Last gear of a toy's leg drive, and one half of its overload clutch. When a child forces the leg, this gear climbs off a ramped ring and slips.

Datum: shaft axis, at the start of the driving pinion's teeth.
- Pinion: 10 teeth, module 0.5, 20°, shifted +0.35, at 12.5 mm centres, z 0 to 7.9 mm. A larger wheel begins at 7.9 mm. Reduction 4:1.
- Shaft: 6.1 mm journal; the gear turns and slides on it.
- Nylon ring, fixed to the shaft: 15.2 mm across, z 0.2 to 3.0 mm. On top are six teeth 0.6 mm high with 45° flanks, 5.4 to 7.4 mm from the axis.
- Spring: 8.6 mm outside, pressing toward the ring with 29 to 33 N, seated at z 4.8 mm.
- Torque: 0.4 N·m at slip.
- Greased; 400,000 a year.

A 4:1 step from ten teeth makes 40 teeth at module 0.5. The face is 7 mm wide. Lifted 0.6 mm in a slip, it ends at 7.6 mm, still on the pinion and 0.3 mm short of the wheel. At 0.4 N·m a tooth carries 40 N, about 31 MPa at its rounded root.

Ring and spring both fit inside the rim. A web 1.8 mm thick lies between them, from z 3.0 to 4.8 mm, with a 15.7 mm recess on either side. The rim is still 1.35 mm thick under the teeth. Six grooves in the web match the ring's teeth with 0.04 mm to spare, so the drive has little slack.

Acetal slides well on the nylon ring and is moulded to final tooth shape. The 6.22 mm bore lets the gear turn and lift on the journal, with a small lead-in on the spring's side.

CAD program (FreeCAD, mm):

```python
"""Output gear."""

import math
import FreeCAD as App
import Part
from FreeCAD import Vector

COARSE, OUTPUT_TEETH = 0.5, 40
SHIFT, PRESSURE = 0.35, 20
ADDENDUM, THINNING, ROOT_RADIUS = 1, 0, 0.38
RING_Z = 3.6
RING_THICK = 2.8
OUTPUT_Z, OUTPUT_WIDE, OUTPUT_WEB, OUTPUT_RIM_D = 3.4, 7, 1.8, 15.7
DOGS, DOG_R, DOG_WIDE, DOG_HIGH, DOG_FLANK = 6, (5.4, 7.4), 2.4, 0.6, 45
GEAR_JOURNAL = 6.1
JOURNAL_PLAY = 0.1
WEB_Z = RING_Z + RING_THICK
SPRING_Z = WEB_Z + OUTPUT_WEB

Z = Vector(0, 0, 1)


def rounded(before, corner, after, radius):
    """Start, middle and end of the arc that rounds a corner between two lines."""
    u, v = (before - corner).normalize(), (after - corner).normalize()
    half = u.getAngle(v) / 2
    reach = radius / math.tan(half)
    middle = corner + (u + v).normalize() * (radius / math.sin(half) - radius)
    return corner + u * reach, middle, corner + v * reach


def teeth(module, count):
    """Involute outline with a tooth on +x and rounded roots. The wheel is shifted in."""
    shift, pitch, pressure = -SHIFT, module * count / 2, math.radians(PRESSURE)
    base, root, tip = pitch * math.cos(pressure), pitch + module * (shift - 1.25), pitch + module * (shift + ADDENDUM)
    thick = module * (math.pi / 2 + 2 * shift * math.tan(pressure) - THINNING)
    step = 2 * math.pi / count

    def half_angle(r):
        a = math.acos(min(base / r, 1))
        return thick / 2 / pitch + math.tan(pressure) - pressure - math.tan(a) + a

    def at(r, side, turn):
        angle = turn + side * half_angle(r)
        return Vector(r * math.cos(angle), r * math.sin(angle), 0)

    edges = []
    for k in range(count):
        turn = step * k
        following = turn + step
        root_1, root_2 = at(root, 1, turn), at(root, -1, following)
        foot_1, foot_2 = at(base, 1, turn), at(base, -1, following)
        round_1 = rounded(foot_1, root_1, root_2, module * ROOT_RADIUS)
        round_2 = rounded(root_1, root_2, foot_2, module * ROOT_RADIUS)
        edges += [
            Part.Arc(at(base, -1, turn), at((base + tip) / 2, -1, turn), at(tip, -1, turn)).toShape(),
            Part.LineSegment(at(tip, -1, turn), at(tip, 1, turn)).toShape(),
            Part.Arc(at(tip, 1, turn), at((base + tip) / 2, 1, turn), foot_1).toShape(),
            Part.LineSegment(foot_1, round_1[0]).toShape(),
            Part.Arc(*round_1).toShape(),
            Part.LineSegment(round_1[2], round_2[0]).toShape(),
            Part.Arc(*round_2).toShape(),
            Part.LineSegment(round_2[2], foot_2).toShape(),
        ]
    return Part.Face(Part.Wire(edges))


def dogs(play=0.0):
    """The clutch's ramped teeth, standing on z = 0."""
    x, high = DOG_R[0] - 4 * play, DOG_HIGH + play
    low = DOG_WIDE / 2 + play
    top = low - high / math.tan(math.radians(DOG_FLANK))
    profile = Part.makePolygon([Vector(x, -low, 0), Vector(x, low, 0), Vector(x, top, high), Vector(x, -top, high), Vector(x, -low, 0)])
    dog = Part.Face(profile).extrude(Vector(DOG_R[1] - DOG_R[0] + 8 * play, 0, 0))
    return [dog.rotated(Vector(0, 0, 0), Z, 360 / DOGS * k) for k in range(DOGS)]


def spring_pocket():
    return Part.makeCylinder(OUTPUT_RIM_D / 2, OUTPUT_WIDE, Z * (SPRING_Z - OUTPUT_Z))


gear = teeth(COARSE, OUTPUT_TEETH).extrude(Z * OUTPUT_WIDE)
bore_r = (GEAR_JOURNAL + JOURNAL_PLAY + 0.02) / 2
gear = gear.cut(Part.makeCylinder(bore_r, OUTPUT_WIDE + 2, Vector(0, 0, -1)))
gear = gear.cut(spring_pocket())
gear = gear.cut(Part.makeCylinder(OUTPUT_RIM_D / 2, WEB_Z - OUTPUT_Z))
# The lead-in of the bore
gear = gear.cut(Part.makeCone(bore_r, bore_r + 0.15, 0.15, Z * (SPRING_Z - OUTPUT_Z - 0.15)))
for dog in dogs(0.04):
    gear = gear.cut(dog.translated(Z * (WEB_Z - OUTPUT_Z)))

result = gear
Part.show(result)
```
